- Links the yaw and roll motors of a camera gimbal.
- Datum: yaw axis at the height of the roll axis; x backward, y up.
- Each motor's cup has a slot 16.2 mm wide and 7 mm deep that ends 10.7 mm past its axis. The yaw slot opens downward, its floor at y = 83. The roll slot opens backward, its floor at x = 72.
- Each motor is fixed by four M2 screws on a 10 mm square.
- Four leads, 1.1 mm thick, come down the yaw axis, run on to the roll motor and must be protected but replaceable. Three are plugged in there, 7.5 mm off its axis; the fourth passes through its shaft.
- The camera swings up to y = 74.
- Carried: about 0.65 kg, centred under the yaw axis; 19 N in a hard landing.
- Outdoors. 120 a year.

The slots ask for a bar of 16 x 7 mm that turns from level to upright. I mill it from 6061-T6 as one elbow, because a bolted corner could slip and upset the aim. Its underside at y = 76 clears the camera by 2 mm.

The load hangs about 72 mm from the roll pad and bends it with 1.4 N m. At the screw holes that gives less than 40 N/mm2, so stiffness matters more than strength.

A groove of 4 x 4 mm round the outside takes the leads and a rubber strip over them. The corner is cut off by 41 mm, so the leads turn in two easy 45-degree bends. At the roll pad a slot leads them through to the motor's sockets and shaft.

Screw heads are sunk, with 4.3 and 4.8 mm of metal under them. A small M2 hole in the groove's floor lets a pin push the strip out; a screw shuts it.

CAD program (build123d, mm):

```python
"""Yaw arm."""

import math
from build123d import *

CLEAR = {2: 2.2, 2.5: 2.7, 3: 3.4}
YAW_BACK = 14
CUP_FLOOR = 8.5
JOINT_HOLE = 4.2
SERVO_L = 21
SERVO_SQUARE = 10
CAP_T = 2.5
JOINT_L = CUP_FLOOR + SERVO_L + CAP_T
BEAM_W = 16
BEAM_T = 7
BEAM_END = 9
ELBOW_R = 12
GROOVE_W = 4
GROOVE_H = 4
TAP_AT = 7.5
PAD_SEAT, SEAT_D, ARM_SCREW, ARM_WAY = (4.3, 4.8), 4.2, 28, 10  # metal under the screw heads at the first and second pad
ROLL_Y, YAW_Z = 61, 83  # from the camera's pitch axis, 14 ahead of the yaw axis, to the back of the next arm, which the roll motor turns; and this arm's top
YAW_ARM = (ROLL_Y + JOINT_L - YAW_BACK, YAW_Z, 41)
ADD = Mode.ADD
CUT = Mode.SUBTRACT
X = Vector(1, 0, 0)
Y = Vector(0, 1, 0)


def sin(angle):
    return math.sin(math.radians(angle))


def tan(angle):
    return math.tan(math.radians(angle))


def facing(point, normal):
    return Plane(Vector(point), z_dir=normal).location


def grid(width, length, x=0, y=0):
    return [(x + a * width / 2, y + b * length / 2) for a in (-1, 1) for b in (-1, 1)]


def outline(corners):
    """A sketch through corners (x, y) or (x, y, radius)."""
    points, ends = [Vector(c[0], c[1]) for c in corners], []
    for k, corner in enumerate(corners):
        here = points[k]
        back, on = (points[k - 1] - here).normalized(), (points[(k + 1) % len(points)] - here).normalized()
        radius, half = corner[2] if len(corner) > 2 else 0, back.get_angle(on) / 2
        if radius:
            ends.append((here + back * radius / tan(half), here + (back + on).normalized() * radius * (1 / sin(half) - 1), here + on * radius / tan(half)))
        else:
            ends.append((here,))
    edges = [Edge.make_three_point_arc(*e) for e in ends if len(e) == 3]
    edges += [Edge.make_line(a[-1], b[0]) for a, b in zip(ends, ends[1:] + ends[:1]) if (a[-1] - b[0]).length > 1e-6]
    return Face(Wire(edges))


def rounded(width, length, radius, x=0, y=0):
    return outline([(x + a * width / 2, y + b * length / 2, radius) for a, b in ((-1, -1), (1, -1), (1, 1), (-1, 1))])


def slot(width, length, x=0, y=0):
    return rounded(width, length, min(width, length) / 2, x, y)


def prism(sketch, low, high, plane=Plane.XY, mode=ADD):
    extrude(plane.offset(low) * sketch, amount=high - low, dir=plane.z_dir, mode=mode)


def rod(diameter, low, high, mode=ADD):
    with Locations((0, 0, (low + high) / 2)):
        Cylinder(diameter / 2, high - low, mode=mode)


def bore(diameter, depth):
    rod(diameter, -depth, 0, CUT)


SERVO_HOLES = grid(SERVO_SQUARE, SERVO_SQUARE)


def lead_slot(reach=TAP_AT, width=JOINT_HOLE):
    """From a motor's bore out to its sockets, along x."""
    return slot(reach + width, width, reach / 2)


def beam_band(size, out, deep, start=-BEAM_END):
    """The strip of an arm's side that lies between two depths under its outer edge."""
    reach, rise, corner = size

    def edge(depth):
        shift = depth * tan(22.5)
        return [(start, rise - depth), (reach - corner - shift, rise - depth, ELBOW_R - depth), (reach - depth, rise - corner - shift, ELBOW_R - depth), (reach - depth, start)]

    return outline(edge(deep) + edge(out)[::-1])


def beam_pads(size):
    """The seats of an arm's screw heads: at the first pad on its inside, at the second on its outside."""
    return (Plane((0, size[1] - PAD_SEAT[0], 0), X, -Y).location, Plane((size[0] - BEAM_T + PAD_SEAT[1], 0, 0), Y, X).location)


def gimbal_arm(size):
    """An elbow in x and y with a pad on each axis, and the lead's groove round its outside."""
    with BuildPart() as arm:
        prism(beam_band(size, 0, BEAM_T), -BEAM_W / 2, BEAM_W / 2)
        prism(beam_band(size, -1, GROOVE_H, -BEAM_END - 1), -GROOVE_W / 2, GROOVE_W / 2, mode=CUT)
        with Locations(*beam_pads(size)):
            with Locations(*SERVO_HOLES):
                bore(CLEAR[2], BEAM_T)
                rod(SEAT_D, 0, BEAM_T, CUT)
        prism(lead_slot(ARM_WAY, GROOVE_W), size[0] - BEAM_T, size[0], Plane.YZ, CUT)
    return arm.part


with BuildPart() as arm:
    add(gimbal_arm(YAW_ARM))
    with Locations(facing((YAW_ARM[0] - BEAM_T, ARM_SCREW, 0), -X)):
        bore(2, BEAM_T - GROOVE_H)

result = arm.part
```
